We need the back wall of a bench pump's case, which holds the power socket and reversing switch and lets out the heat of a motor drawing about 4 W. Seen from outside, with the centre of the case's seam as datum, it stands in grooves 2.2 to 2.7 wide; their floors lie 47.9 to each side at the seam, from where the sides lean in by 0.5°, 28.9 up with 22.9 corner radii, and 27.9 down with 8.9 radii. At top and bottom, 20 to each side of the middle, a pair of small crush ribs narrows the groove to 1.92 at its floor. The socket has a 12 mm threaded neck with flats 11 apart and sits at (-22, -12); plugging in pushes on it with up to 9 N. The switch, at (-2, 1), has a 6 mm bush and a body 12.2 high behind the wall. The motor, 28 across, ends some 20 mm inside the wall, centred at (22, 1). 20,000 a year, indoors.

A flat ABS moulding, 2 mm thick, fills the grooves with 0.15 mm to spare at their floors. The crush ribs bite about 0.04 mm into each face and keep it from rattling. All openings lie along the pull, so the tool needs no slides.

The socket's hole is 12.2 mm with flats 11.2 mm apart; the flats stop the socket from turning when its nut is tightened. The switch has a round 6.2 mm hole, so two cheeks on the inside do that job. They stand 12.6 mm apart, 0.2 mm clear of the body on each side.

Five slots, 2 mm wide and 18 mm long, sit behind the motor. Together they open about 175 mm² for warm air, yet each is too narrow for a finger. The pitch of 4.5 mm leaves 2.5 mm bars between them.

The part in build123d (millimetres):

```python
"""Rear panel."""

from math import radians, tan
from build123d import *

DRAFT = 0.5
LEAN = tan(radians(DRAFT))
DOWN = (Align.CENTER, Align.CENTER, Align.MAX)
WIDTH = 100
WALL = 2.1
UPPER_H, UPPER_R, LOWER_H, LOWER_R = 31, 25, 30, 11
PANEL_T, PANEL_PLAY = 2, 0.15
SWITCH_AT, SOCKET_AT = (-2, 1), (-22, -12)
VENTS, VENT_AT, VENT_W, VENT_L, VENT_PITCH = 5, (24, 8), 2, 18, 4.5
SOCKET_NECK = 12
SOCKET_FLATS = 11


def case_outline(high, radius, inset):
    """One shell seen from the front, inset from its outer face."""
    x, top = WIDTH / 2 - inset, high - inset
    with BuildSketch() as outline:
        Polygon((-x, 0), (x, 0), (x - top * LEAN, top), (top * LEAN - x, top), align=None)
        fillet(outline.vertices().group_by(Axis.Y)[-1], radius - inset)
    return outline.sketch


def panel():
    with BuildPart() as plate:
        with BuildSketch():
            add(case_outline(UPPER_H, UPPER_R, WALL + PANEL_PLAY))
            add(case_outline(LOWER_H, LOWER_R, WALL + PANEL_PLAY), rotation=180)
        extrude(amount=-PANEL_T)
    return plate.part


# Socket, switch and vents
with BuildPart() as rear:
    add(panel())
    with BuildSketch():
        with Locations(SOCKET_AT):  # 5.5 x 2.1 barrel socket, M12 with flats
            Circle(SOCKET_NECK / 2 + 0.1)
            Rectangle(2 * SOCKET_NECK, SOCKET_FLATS + 0.2, mode=Mode.INTERSECT)
        with Locations(SWITCH_AT):  # M6 toggle switch
            Circle(6.2 / 2)
        with Locations(VENT_AT), GridLocations(VENT_PITCH, 0, VENTS, 1):
            SlotOverall(VENT_L, VENT_W, rotation=90)
    extrude(amount=-PANEL_T, mode=Mode.SUBTRACT)
    with Locations((*SWITCH_AT, -PANEL_T)), GridLocations(0, 14.2, 1, 2):
        Box(10, 1.6, 2, align=DOWN)  # cheeks keep the switch from turning

result = rear.part
```
